Inside a mast's fixed outer tube, the first moving stage slides up 800 mm. Something has to stop it from twisting; please design that.

Zero is the underside of the stage's foot when it is down. The fixed tube is aluminium, 164 mm bore with a 3 mm wall, and open to you from outside. A plastic guide closes the bore from 1,256 mm upward. The foot is a hard-anodised aluminium disc with a 12 mm thick rim, 161.6 mm across. It has a notch 10.1 mm wide, open to the rim and deep enough for anything that stands up to 6 mm into the bore. The notch's floor lies 6.45 mm in from the bore, and its corners are rounded to a 2 mm radius.

The screw that drives the mast twists the foot with up to 15 Nm. The foot is threaded onto your part from below, blind, during assembly. Some damp gets in, and nobody can reach the place later. We build 30 masts a year.

The notch asks for a straight rail, 10 mm wide, that stays smooth for the mast's life. Bright flat bar of 304 has the width and finish as bought, and damp won't rust it. It is 10 x 5 mm, sawn to length.

Twisting with 15 Nm at about 79 mm radius pushes with 190 N. The bar stands about 4 mm into the foot's 12 mm rim and, with the bevel below, bears on 3 mm of that, so the flank sees 190 / (12 × 3) = 5.3 MPa, low for a sliding face.

With sharp edges, the bar wouldn't fit the notch. Its inner face stands 5.15 mm into the bore, where the notch's rounded corners leave 9.85 mm for a bar 10 mm wide. So both long edges of that face have a bevel of 0.8 mm at 45 degrees, which clears the corners.

The travel needs 812 mm of rail. The bar runs 1,250 mm up from zero and ends 6 mm below the guide.

Twenty-five M3 threads, 50 mm apart, go through the bar. Countersunk screws from outside the tube draw it into the bore, and no head stands in the foot's way.

The lower end is cut at 45 degrees, 10 mm longer on one edge, so the bar finds the notch when the foot goes on unseen.

The model, in CadQuery:

```python
"""Outer key. It lies along x, which points up the mast from the brief's zero; its face against the tube is at z = 0."""

from math import radians, tan
import cadquery as cq

KEY_W = 10
KEY_T = 5
KEY_PITCH = 50
OUTER_KEY_L = 1250
KEY_TIP = 45  # the mitre at a key's lower end leads it into its notch
KEY_BEVEL = 0.8  # clears the rounded corners of the notch

# Heights of the key's screws above zero, where its shorter edge ends.
heights = range(40, OUTER_KEY_L, KEY_PITCH)

tip = KEY_W / 2 * tan(radians(KEY_TIP))
result = (
    cq.Workplane("XY")
    .workplane(offset=-KEY_T)
    .polyline([(-2 * tip, -KEY_W / 2), (OUTER_KEY_L, -KEY_W / 2), (OUTER_KEY_L, KEY_W / 2), (0, KEY_W / 2)])
    .close()
    .extrude(KEY_T)
    .faces("<Z")
    .edges("|X")
    .chamfer(KEY_BEVEL)  # the long edges of the inner face
    .faces(">Z")
    .workplane(origin=(0, 0, 0))
    .pushPoints([(z, 0) for z in heights])
    .hole(3)
)
```
